At the end of an air cylinder's piston rod, a fork has to push and pull a flat link with up to 589 N. The rod ends in 22 mm of M12 × 1.25 thread, on which a 6 mm lock nut must also fit. The link's pin has to sit 43.4 mm from the shoulder where that thread begins, which leaves the piston 2.4 mm of spare stroke at each end.

The link is 6 mm thick, with a round end of 8 mm radius about its pin, and should be free to float 1 mm to each side. The pin is a shoulder screw, 8 mm in diameter with a 16 mm shoulder, and it needs about 1 mm of end play. The link swings only a few degrees. The fork works indoors in short bouts, and a single piece is required.

Stiffness and simple machining matter more here than strength, so I cut the fork from 18 mm square S235 bar. An 8 mm slot gives the link its 1 mm a side. It runs 11 mm past the pin's centre, 3 mm beyond the link's round end.

The two cheeks are milled to 15 mm overall, which leaves the 16 mm shoulder its 1 mm of play. Each is then 3.5 mm thick. Beside the 8.05 mm hole the tension is 589 / (2 × 3.5 × 9.95) = 8.5 MPa.

The fork is tapped 16 mm deep, which is the most that the lock nut can leave of the rod's 22. With the pin in its place the thread goes in 13.6 mm, and 2.4 mm stays bare behind the nut. Don't screw the fork on further: that would use up the spare stroke at the front, and the piston would strike the cylinder's cap. The tapping drill goes 3 mm deeper, and 5 mm of metal remains before the slot. That sets the length at 35 mm from pin to end face. Pin hole and thread are made in one jig, so that they stay square to each other.

CAD program (CadQuery, mm):

```python
"""Rod eye. A fork. x runs from its pin up the piston rod; z is the pin."""

import cadquery as cq

LEAD_IN = 0.5
ROD_D = 12
ROD_PITCH = 1.25
LINK_BORE = 8.05
ROCKER_T = 15
FORK_GAP = 8
FORK_DEPTH = 11
EYE_S = 18
EYE_L = 35
EYE_THREAD = 16


def fork_box(height):
    """A box over the length of the fork, centred on the rod's axis."""
    return cq.Workplane("XY", origin=(-EYE_S / 2, 0, 0)).box(
        EYE_S / 2 + FORK_DEPTH, EYE_S, height, centered=(False, True, True)
    )


eye = (
    cq.Workplane("XY", origin=(FORK_DEPTH, 0, 0))
    .box(EYE_L - FORK_DEPTH, EYE_S, EYE_S, centered=(False, True, True))
    .union(fork_box(ROCKER_T))
    .cut(fork_box(FORK_GAP))
)

# A through bore with a lead-in at the mouth that it is reamed from.
eye = (
    eye.copyWorkplane(cq.Workplane("YX", origin=(0, 0, -ROCKER_T / 2)))
    .pushPoints([(0, 0)])
    .cskHole(LINK_BORE, LINK_BORE + 2 * LEAD_IN, 90)
)

# The rod's thread, and its tapping hole.
eye = (
    eye.copyWorkplane(cq.Workplane("YZ", origin=(EYE_L, 0, 0)))
    .pushPoints([(0, 0)])
    .hole(ROD_D, EYE_THREAD)
    .pushPoints([(0, 0)])
    .hole(round(ROD_D - ROD_PITCH, 1), EYE_THREAD + 3)
)

result = eye
```
